A lift's open cage runs up and down beside a fixed column at 75 mm/s, and its roof passes the column's top edge. A hand resting on that edge could be caught under the roof, so this side of the cage must become a smooth wall. Measure from the platform's belts and the middle of the cage. Two 30 mm posts with T-slots stand at x ±60, their outer faces at y = 192. The roof's edge is at y = 194, its underside at z = 668.5. The column's face is at y = 220, with one screw head, 2.75 mm high, opposite the cage and 150 mm below the column's top, and ISO 13854 asks for 25 mm where fingers may be. At the highest stop the belts are 260 mm below the column's top. Hoses cross to the cage below z = 140. The shop makes 120 a year.

The danger is a ledge, so the guard has to end flush with the roof and reach far enough down. A flat sheet is enough: 1.9 mm DC01, laser cut, countersunk and powder coated, screwed to the posts' outer faces. Its outside lies at y = 193.9 against the roof's 194, and the gap to the column is 26 mm over the whole stroke. Only the screw head on the column narrows it, to 23 mm, but 150 mm down it is out of reach of fingers that hang over the top edge.

It is 150 mm wide, across both posts, and runs from z = 150 to 668, half a millimetre under the roof. At the highest stop its lower edge is still 110 mm below the column's top, so no second ledge ever passes the hand. The hoses go underneath.

Four M4 countersunk screws, ISO 10642, hold it in the T-slots, through 5.5 mm holes that are countersunk on the outside, 9 mm wide at 90°. The screws lie flush, so the gap is 26 mm there too. Even low button heads would reduce it to 24 mm at four spots, which is 1 mm under the standard, and the upper two pass the very edge where the hand rests. A countersunk head is 2.5 mm high and the sheet 1.9 mm thick, so the head's narrow end reaches 0.6 mm into the open slot. Corners have a 3 mm radius and edges are broken.

CAD program (FreeCAD, mm):

```python
"""Cage guard."""

import FreeCAD as App
import Part
from FreeCAD import Vector

Y = Vector(0, 1, 0)


def grid(xs, ys, zs):
    """A hole pattern: every x with every y and every z."""
    xs, ys, zs = [v if isinstance(v, (tuple, list)) else [v] for v in (xs, ys, zs)]
    return [Vector(x, y, z) for x in xs for y in ys for z in zs]


def pair(half, middle=0):
    return (middle - half, middle + half)


WALL = 1.9
EDGE_BREAK, BROKEN_HOLE = 0.3, 40  # blanks too large to tumble are brushed: outline, openings and holes over this size
WIDE = {4: 5.5, 5: 6.5, 6: 8, 8: 10}  # clearance holes across bends, and for setting
SINK = 9  # countersink in which an M4 screw, ISO 10642, lies flush
PROFILE = 30
FEED_HALF = 162
BEAM_H = 60
ROLLER_D = 50
FEED_BELT_T = 1.5
ROLLER_Z = -FEED_BELT_T - ROLLER_D / 2
BEAM_Y = FEED_HALF + PROFILE / 2
BEAM_TOP = ROLLER_Z + BEAM_H / 2
CAGE_X, CAGE_H = 60, 665
CAGE_GUARD_Z = (150, BEAM_TOP + CAGE_H - 0.5)  # it reaches below the column's top at any height of the lift
CAGE_GUARD_SCREWS = grid(pair(CAGE_X), BEAM_Y + PROFILE / 2, (CAGE_GUARD_Z[0] + 50, CAGE_GUARD_Z[1] - 50))


def drilled(shape, d, points, way, depth):
    return shape.cut([Part.makeCylinder(d / 2, depth, p, way) for p in points])


def countersunk(shape, d, points, way):
    """Seats at 90 degrees, this wide at the surface."""
    return shape.cut([Part.makeCone(d / 2, 0, d / 2, p, way) for p in points])


def pad(y, xs, zs, radius, amount):
    """Extrudes a rectangle with round corners."""
    box = Part.makeBox(xs[1] - xs[0], amount, zs[1] - zs[0], Vector(xs[0], y, zs[0]))
    corners = [e for e in box.Edges if abs(e.Length - amount) < 0.001]
    return box.makeFillet(radius, corners)


def break_edges(sheet, t, size, holes_over=BROKEN_HOLE):
    """Chamfers the cut edges on both faces of a sheet or plate of thickness t; a size of 0 leaves it as cut."""
    if not size:
        return sheet
    edges = [e for e in sheet.Edges
             if (2 * e.Curve.Radius > holes_over if e.isClosed() else abs(e.Length - t) > 0.001)]
    return sheet.makeChamfer(size, edges)


guard = pad(CAGE_GUARD_SCREWS[0].y, pair(CAGE_X + PROFILE / 2), CAGE_GUARD_Z, 3, WALL)
guard = drilled(guard, WIDE[4], CAGE_GUARD_SCREWS, Y, WALL)
guard = break_edges(guard, WALL, EDGE_BREAK)
guard = countersunk(guard, SINK, [p + Y * WALL for p in CAGE_GUARD_SCREWS], -Y)  # no head narrows the gap to the column

result = guard
Part.show(result)
```
